- Job: a level plate low in a model yacht's hull, which steadies the keel and carries a battery cup and an electronics tub.
- Datum: centreline, at the aft face of the fore frame; x runs aft, y to starboard.
- Frames: 4 mm thick, facing faces 225 mm apart; each has two mortises 20.2 x 4.2 at y = ±18.
- Keel trunk: 56 x 18, corners R5, centred at x = 35, passing through.
- Battery cup: 40.8 square, corners R5, centred at (88, -20.5), hanging by a flange.
- Tub: four M3 screws at x = 123.5 and 176.5, y = -42.5 and 2.5.
- Rudder servo: case 40 x 20, centred at (153, 34), its underside 3 mm above the plate.
- Room: the hull's inside is about 65 mm from the centreline at the fore frame and 60 at the aft one.
- Load: the trunk pushes sideways with 200 N when the boat lies on its side.
- Bilge water reaches it. One a year.

The plate mostly works in its own plane, passing the keel's side push to the two frames. Plywood 4 mm thick does this at low weight, glues well with epoxy and is laser-cut without tooling; it needs varnish to keep the bilge water out.

Tenons 20 mm wide lock it into both frames. The trunk's mortise has 0.15 mm of play a side, for glue. Its long edge bears 200 N over about 46 x 4 mm, or 1.1 MPa. The battery opening is 41.2 mm square, so the cup drops through and rests on its flange; between it and the trunk a web of only 4 mm remains, the weakest place.

The plate is 120 mm wide, and narrows to 92 over its last 22 mm, where the hull closes in. Screw holes are 3.4 mm. There are also two 28 mm holes beside the trunk and a 64 x 24 mm slot to starboard, under the rudder servo. This servo clears the plate by 3 mm without it; the slot lets a deeper case through, with 2 mm a side.

The part in CadQuery (millimetres):

```python
"""Floor. x is measured from the yacht's stem: the fore frame's aft face is at x = 387. z = 0 is the underside."""

import cadquery as cq

GLUE = 0.2  # bond line
PLY = 4
MAST_X = 385
FORE_FRAME_X, AFT_FRAME_X = MAST_X - PLY / 2, 612
FLOOR_HALF_FORE = 60
FLOOR_HALF_AFT = 46
FLOOR_SHOULDER_X = 590
SERVO_SLOT = (64, 24)
TAB_WIDTH = 20
FLOOR_TAB_Y = 18
KEEL_X = 418
TENON_X = 4
TRUNK_LENGTH = 56
TRUNK_WIDTH = 18
TRUNK_CORNER = 5
TRUNK_PLAY = 0.3
SERVO_Y = 34
RUDDER_SERVO_X = 550
SERVO_MIDDLE = -10
M3_HOLE = 3.4
INNER_AT = (537, -20)
BATTERY_AT = (475, -20.5)
BATTERY_SIDE = 37
WELL_WALL = 1.5
WELL_PLAY = 0.4
WELL_CORNER = 5
WELL_SIDE = BATTERY_SIDE + 2 * (WELL_PLAY + WELL_WALL)
HELM_HOLES = [(x, y) for x in (-26.5, 26.5) for y in (-22.5, 22.5)]


def tenons(*places):
    return [(x + PLY / 2, y) for x in (FORE_FRAME_X, AFT_FRAME_X) for y in places]


def rounded_block(x, y, length, width, corner):
    return cq.Workplane("XY", origin=(x, y, 0)).rect(length, width).extrude(PLY).edges("|Z").fillet(corner)


fore = FORE_FRAME_X + PLY
trunk = rounded_block(KEEL_X + TENON_X, 0, TRUNK_LENGTH + TRUNK_PLAY, TRUNK_WIDTH + TRUNK_PLAY, TRUNK_CORNER)
well = rounded_block(*BATTERY_AT, WELL_SIDE + 2 * GLUE, WELL_SIDE + 2 * GLUE, WELL_CORNER + GLUE)

result = (
    cq.Workplane("XY")
    .polyline([
        (fore, -FLOOR_HALF_FORE),
        (FLOOR_SHOULDER_X, -FLOOR_HALF_FORE),
        (AFT_FRAME_X, -FLOOR_HALF_AFT),
        (AFT_FRAME_X, FLOOR_HALF_AFT),
        (FLOOR_SHOULDER_X, FLOOR_HALF_FORE),
        (fore, FLOOR_HALF_FORE),
    ])
    .close()
    .extrude(PLY)
    .pushPoints(tenons(-FLOOR_TAB_Y, FLOOR_TAB_Y))
    .rect(PLY, TAB_WIDTH)
    .extrude(PLY)
    .cut(trunk)
    .pushPoints([(KEEL_X, -35), (KEEL_X, 35)])
    .circle(14)
    .cutBlind(PLY)
    .pushPoints([(RUDDER_SERVO_X + SERVO_MIDDLE, SERVO_Y)])
    .slot2D(*SERVO_SLOT)
    .cutBlind(PLY)
    .pushPoints([(INNER_AT[0] + x, INNER_AT[1] + y) for x, y in HELM_HOLES])
    .circle(M3_HOLE / 2)
    .cutBlind(PLY)
    .cut(well)
)
```
